A pulley's cam works through three rollers, and I'd like you to design them. Each turns on a fixed hardened pin, 7.98 mm in diameter, that points radially outward from the pulley's axis. Along the pin there is 16.5 mm between a milled aluminium face at radius 42.5 and a loose steel washer at radius 59. At the foot of the aluminium face a narrow ledge stands out under the roller's end, 12 mm from the pin's axis.

The roller climbs a bare cast-aluminium ramp that covers radii 48 to 59. The ramp presses on it with up to 860 N, in either direction of rolling. Low friction matters, because it upsets the clamping force. The pulley reaches 8,000 rpm.

Expect dust, splashed water, no grease, and -30 to 100 C. Yearly need: 60,000.

Running dry between a steel pin and bare aluminium calls for a material that needs no grease and spares the ramp. I use phenolic laminate, turned from rod. Tread and bore are cut in one holding so that they stay concentric.

A large tread on a small pin cuts the effect of pin friction. At 22 mm diameter the roller clears the ledge by 1 mm, and friction at the 4 mm pin radius acts on an 11 mm tread radius.

The length is 16 mm, leaving 0.5 mm of end play. That spreads 860 N over 8 x 16 mm of pin, under 7 MPa.

Phenolic swells when wet, so the bore is 8.2 mm, 0.22 mm over the pin. The tread's ends have 1 mm chamfers, which keep a sharp laminate edge off the ramp.

The model, in OpenSCAD:

```openscad
// Roller.

$fn = 96;

roller_d = 22;
roller_w = 16;
roller_chamfer = 1;
roller_bore = 8.2;

module roller() {
    r = roller_d / 2;
    c = roller_chamfer;

    rotate_extrude()
        polygon([
            [roller_bore / 2, 0],
            [r - c, 0],
            [r, c],
            [r, roller_w - c],
            [r - c, roller_w],
            [roller_bore / 2, roller_w]
        ]);
}

roller();
```
